We need a body for a rack-and-pinion steering gear, 100 a year. Datum: the rack's axis, at mid-travel.

- The rack slides sideways in two pressed-in guides, 42 mm across, each gripped over 22 mm.
- The pinion stands upright, 31 mm behind the datum, in two 6005 bearings (47 x 12 mm) whose undersides are at -30 and +17.8 mm. Pinion and bearings are pressed in from above, and the lower ring must be backed meanwhile.
- A reducer sits on top at +35 mm: pilot 50 x 5 mm, four M5 screws on a 70 mm circle.
- Ahead, a 22.3 mm pad presses on the rack, behind an M24 x 1.5 plug.
- The frame's plate is 44.6 mm ahead, with four M8 screws at ±36 mm across and ±26 mm in height.

The rack's force reaches 3 kN. It comes from two tie rods, on balls 140 mm either side of the middle; at mid-travel each runs 142 mm outward and 64.6 mm forward. Grease stays in, road spray stays out.

All the bores cross in one block, and their places to each other decide how the gear meshes. So the housing is milled from sawn 6061 bar; a casting would need a pattern and the same boring afterwards.

The guides must end clear of the 47 mm bearings, which reach 23.5 mm from the middle. They start at 27 mm, and with 22 mm of grip each the block is 98 mm wide. It is 110 mm deep, which leaves 11 mm of wall behind the bearings, and 75 mm high.

The pinion's bore steps down from the 50 mm pilot to the bearing seat, 46.98 mm for a press fit, and ends on a shoulder at -30 mm. Below that a 40 mm hole stays open, so that an anvil can back the lower ring. A 42 x 7 mm recess then takes a sealing cap. The mouths have 0.8 mm lead-ins.

The 3 kN act 44.6 mm from the plate: 134 N m. The tie rods' slant adds a side force of 3 x 64.6 / 142 = 1.36 kN, 140 mm from the middle: 191 N m the same way. The 325 N m pull on two pairs of screws 72 mm apart: about 2.3 kN for each M8 screw, in threads 18 mm deep. A class 8.8 screw bears 21 kN.

The part in build123d (millimetres):

```python
"""Rack housing. The pinion's room is open below, so that an anvil backs the lower inner ring and the pinion while they are pressed."""

import math
from build123d import *

CUT = Mode.SUBTRACT
AXLE_Y = 400
WHEEL_X = 342
PITCH = {3: 0.5, 4: 0.7, 5: 0.8, 6: 1, 8: 1.25, 10: 1.5, 12: 1.75, 14: 1.5, 20: 1.5, 24: 1.5}  # fine from M14
B6005 = (25, 32, 47, 12)
KINGPIN = -60
STEER_ARM = 100
KINGPIN_X = WHEEL_X + KINGPIN
SPINDLE_L = 160
MODULE = 2
PINION_TEETH = 18
PINION_R = MODULE * PINION_TEETH / 2
PINION_SEATS = (-30, 17.8)
RACK_BAR = (20, 25)
RACK_BALL_X = 140
RACK_PITCH_LINE = 13
HOUSING_X = 49
GUIDE_D = 42
PAD_BORE = 22.5
RACK_PAD_L = 20
PAD_PLUG = (24, 12)
TIE_L = 156
RACK_Y = math.sqrt(TIE_L**2 - (KINGPIN_X - RACK_BALL_X) ** 2) - AXLE_Y - STEER_ARM
PINION_OFF = RACK_PITCH_LINE + PINION_R
HOUSING_FRONT = -AXLE_Y - SPINDLE_L / 2 - RACK_Y
HOUSING_Y, HOUSING_Z = (HOUSING_FRONT, HOUSING_FRONT + 110), (-40, 35)
HOUSING_SEAT, BORE_LEAD = B6005[2] - 0.02, 0.8  # N7
ANVIL_WAY = 40
END_CAP_D = 42
END_CAP_B = 7
HOUSING_BOLTS = [(x, z) for x in (-36, 36) for z in (-26, 26)]
PLUG_FACE = -RACK_BAR[0] / 2 - RACK_PAD_L - 0.1
PILOT_D = 50
PILOT_H = 5
SERVO_PCD = 70
PILOT_FLOOR = HOUSING_Z[1] - PILOT_H - 1
HOUSING_MOUTHS = [(PILOT_D, HOUSING_Z[1]), (HOUSING_SEAT, PILOT_FLOOR), (END_CAP_D, HOUSING_Z[0])]  # each has a lead-in: diameter, height


def rounded_outline(*corners):
    """A polygon through corners (u, v) or (u, v, radius)."""
    points = [c[:2] for c in corners]
    clockwise = sum(a[0] * b[1] - b[0] * a[1] for a, b in zip(points, points[1:] + points[:1])) < 0
    with BuildSketch() as outline:
        Polygon(*(points[::-1] if clockwise else points), align=None)
        for u, v, radius in [c for c in corners if len(c) == 3]:
            fillet(outline.vertices().sort_by_distance((u, v, 0))[0], radius)
    return outline.sketch


def rod(d, start, end, plane=Plane.XY, at=(0, 0)):
    """A round bar along the plane's normal."""
    return Solid.make_cylinder(d / 2, abs(end - start), Plane(plane.from_local_coords((*at, min(start, end))), plane.x_dir, plane.z_dir))


def block(xs, ys, zs):
    return Solid.make_box(*(abs(b - a) for a, b in (xs, ys, zs)), Plane((min(xs), min(ys), min(zs))))


def on_circle(pcd, count=4, start=0):
    return [(pcd / 2 * math.cos(a), pcd / 2 * math.sin(a)) for a in (math.radians(start + 360 * k / count) for k in range(count))]


def turned(profile):
    """A profile of (radius, z), revolved."""
    with BuildPart() as piece:
        revolve(Plane.XZ * rounded_outline(*profile), Axis.Z)
    return piece.part


def tapped_hole(thread, depth):
    """A blind thread toward -z with its tap drill, which runs three pitches on."""
    core, floor = (thread - PITCH[thread]) / 2, -depth - 3 * PITCH[thread]
    return turned([(0, 0), (thread / 2, 0), (thread / 2, -depth), (core, -depth), (core, floor), (0, floor - 0.6 * core)])


(low, top), front = HOUSING_Z, -HOUSING_Y[0]
with BuildPart() as housing:
    add(block((-HOUSING_X, HOUSING_X), HOUSING_Y, HOUSING_Z))
    add(rod(GUIDE_D, -HOUSING_X, HOUSING_X, Plane.YZ), mode=CUT)
    bores = [(ANVIL_WAY, low, top), (END_CAP_D, low, low + END_CAP_B), (HOUSING_SEAT, PINION_SEATS[0], top), (PILOT_D, PILOT_FLOOR, top)]
    add([rod(*bore, at=(0, PINION_OFF)) for bore in bores], mode=CUT)
    chamfer([housing.edges().sort_by_distance((d / 2, PINION_OFF, z))[0] for d, z in HOUSING_MOUTHS], BORE_LEAD)
    add([rod(PAD_BORE, 0, front, Plane.XZ), rod(PAD_PLUG[0], -PLUG_FACE - 3, front, Plane.XZ)], mode=CUT)
    add([Pos(x, PINION_OFF + y, top) * tapped_hole(5, 10) for x, y in on_circle(SERVO_PCD, start=45)], mode=CUT)
    add([Pos(x, HOUSING_Y[0], z) * Rot(90, 0, 0) * tapped_hole(8, 18) for x, z in HOUSING_BOLTS], mode=CUT)

result = housing.part
```
